- The user presses it monthly to test a breaker; it pushes a live spring leg onto a contact pin.
- Datum: outer front face of the case, depths downward.
- Opening: 2.9 x 7.0 mm in a wall 1.5 mm thick.
- Along one long side a ledge, 0.9 mm wide, lies 2.0 mm deep. It may end the stroke.
- Along the other long side the wall's underside is free for 1.7 mm, down to 4.8 mm.
- Below, a guide slot 2.0 mm wide leads to the spring leg, a 0.7 mm wire at 8.75 mm depth.
- Opening, ledge and slot are open at one short end until the case's cover closes them; the button slides in there.
- The leg pushes up with 3 N at rest and 4 N when it meets its pin, after 1.6 mm.
- The button must not fall out, jam or let a finger reach the leg.
- 300,000 units a year.

Spring and finger act in line, so the button can be one straight moulding with no snap fit. PA6 V0 insulates the finger from the live leg and resists flame.

The head is 2.6 x 6.8 mm, free in its opening by 0.1 to 0.15 mm a side, and stands 2.2 mm proud. On one side a flange 1.7 mm wide and 1.2 mm thick catches under the wall. The spring holds it there, so the button is captive.

On the other side the head overhangs the stem by 0.9 mm and lands on the ledge after 1.8 mm. That is 0.2 mm more than the leg needs to reach its pin, and the ledge, not the spring, takes a hard push. The head still stands 0.4 mm proud.

The stem is 1.7 mm thick in the 2.0 mm slot, with a rounded foot on which the leg can slide. The side profile is constant across the width, so it moulds without undercuts.

The part in build123d (millimetres):

```python
"""Test button. z runs upward; the case's outer front face, the brief's datum, lies at z = TOP."""

from contextlib import contextmanager
from build123d import *

DRAFT, LOW_WALL = 0.5, 3  # walls up to LOW_WALL high take no draft
TOP = 66.6
WALL, RIB = 1.5, 1.2
BUTTON_X = (13.5, 16.1)
BUTTON_Y = (5.6, 12.4)
BUTTON_TOP = 68.8
TEST_PINS = [(5, 56), (12, 53.9), (18, 54.2)]


@contextmanager
def layer(root, tip, mode=Mode.ADD, draft=None):
    """Extrudes the side view sketched inside it from y = root to y = tip, drafted toward the tip."""
    with BuildSketch(Plane.XZ.offset(-root), mode=Mode.PRIVATE) as view:
        yield
    if draft is None:
        draft = DRAFT if abs(tip - root) > LOW_WALL + 0.01 else 0
    solids = [Solid.extrude(f, (0, tip - root, 0)) for f in view.sketch.faces()]
    if draft:
        neutral = Plane((0, root, 0), z_dir=(0, tip - root, 0))
        solids = [s.draft(s.faces() - s.faces().filter_by(Plane.XZ), neutral, draft) for s in solids]
    add(solids, mode=mode)


def outline(*corners, mode=Mode.ADD):
    """A polygon; a third number rounds that corner."""
    face = Face(Wire.make_polygon([c[:2] for c in corners]))
    for x, z, r in (c for c in corners if len(c) > 2):
        face = face.fillet_2d(r, [face.vertices().sort_by_distance((x, z, 0))[0]])
    add(face if face.normal_at().Z > 0 else -face, mode=mode)


BUTTON_FOOT = (BUTTON_X[0] + 0.85, TEST_PINS[0][1] + 2.7)

(x0, x1), under = BUTTON_X, TOP - WALL
with BuildPart() as button:
    for y in BUTTON_Y:
        with layer(sum(BUTTON_Y) / 2, y):
            outline((x0, BUTTON_TOP, 0.4), (x1, BUTTON_TOP, 0.4), (x1, TOP - 0.2), (x0 + 1.7, TOP - 0.2), (x0 + 1.7, BUTTON_FOOT[1] - 0.85, 0.8),
                    (x0, BUTTON_FOOT[1] - 0.85, 0.8), (x0, under - RIB), (x0 - 1.7, under - RIB), (x0 - 1.7, under), (x0, under))

result = button.part
```
